An encoder body rides on its own bearings on a motor shaft, and something must keep it from turning while it follows the shaft by about 0.1 mm lengthwise and 0.02 mm sideways, without upsetting the bearings' 10 N preload. The fixed side offers M3 screws 29 mm from the axis at 0° and 180°, the encoder M2.5 screws 18.5 mm from it at 90° and 270°, all in one plane but clamped from opposite sides. A 12 mm hub on the shaft passes through, the cover round it has a 68 mm bore, and 20,000 are wanted a year.

Stiff in twist and soft in every other needed direction calls for thin links that are loaded lengthwise by torque. One flat stamping of hard 301 strip, 0.3 mm thick, gives all four, with no joints to add play.

Two links, 25 mm long, run past the fixed screws, and two of 38 mm cross them at the encoder's screws. Each has an eye in its middle and joins a stiff centre plate at its ends. One pair yields sideways in one direction, the other pair in the other.

The links are 1 mm wide. Between eye and end their halves are free over 9.3 and 15.8 mm, which makes the spring about 4 N/mm lengthwise. A 0.1 mm shift therefore costs 0.4 N of the 10 N preload. Sideways, the short pair is much stiffer, about 290 N/mm, so 0.02 mm of runout loads the bearings with 6 N. The 16 mm hole clears the hub by 2 mm.

The part in CadQuery (millimetres):

```python
"""Leaf spring. Two pairs of links cross on a stiff middle plate: stiff about the shaft, soft along and across it."""

import math
import cadquery as cq

M3_HOLE = 3.4
POST = (29, 7.5, 3)  # radius of its place, diameter, height
LEAF_THICK = 0.3
LEAF_LINK = 1
LEAF_EYE = 6.4
LEAF_SPANS = (25, 38)  # of the links at the posts and at the pads
LEAF_RELIEF = 4.3  # from a link's middle to the edge of the plate inside it
LEAF_RIM = 2
LEAF_HOLE = 16
PAD = (18.5, 6, 1.5)  # radius of its place, diameter, height


def polar(radius, angle):
    return radius * math.cos(math.radians(angle)), radius * math.sin(math.radians(angle))


def turned(point, angle):
    return polar(math.hypot(*point), math.degrees(math.atan2(point[1], point[0])) + angle)


POSTS = [(POST[0], 0), (-POST[0], 0)]
PADS = [(0, PAD[0]), (0, -PAD[0])]


def outline(points):
    """A plate with a closed outline through (x, y, radius), its corners round."""
    plate = cq.Workplane("XY").polyline([p[:2] for p in points]).close().extrude(LEAF_THICK)
    for radius in sorted({p[2] for p in points}):
        corners = [cq.Vector(x, y, LEAF_THICK / 2) for x, y, r in points if r == radius]
        plate = (
            plate.edges("|Z")
            .filter(lambda e: any((e.Center() - c).Length < 1e-4 for c in corners))
            .fillet(radius)
        )
    return plate


def leaf_outlines():
    """The leaf's rim, and the slots that free its four links; each link has an eye in its middle."""
    link, eye, rim, slots = LEAF_LINK / 2, LEAF_EYE / 2, [], []
    for k, (reach, span) in enumerate(2 * list(zip((POST[0], PAD[0]), LEAF_SPANS))):
        outside = [(reach + eye, eye, 2), (reach + link, eye, 0.5), (reach + link, span / 2 + LEAF_RIM, 1)]
        inside = [(reach - eye, eye, 2), (reach - link, eye, 0.5), (reach - link, span / 2, 1), (reach - LEAF_RELIEF, span / 2, 1)]
        edge, slot = ([(*turned((x, hand * y), 90 * k), r) for hand in (-1, 1) for x, y, r in half[::hand]] for half in (outside, inside))
        rim += edge
        slots.append(slot)
    return rim, slots


PAD_HOLE = 2.7

rim, slots = leaf_outlines()
leaf = outline(rim)
for slot in slots:
    leaf = leaf.cut(outline(slot))

result = (
    leaf.faces(">Z")
    .workplane(origin=(0, 0, 0))
    .hole(LEAF_HOLE)
    .pushPoints(POSTS)
    .hole(M3_HOLE)
    .pushPoints(PADS)
    .hole(PAD_HOLE)
)
```
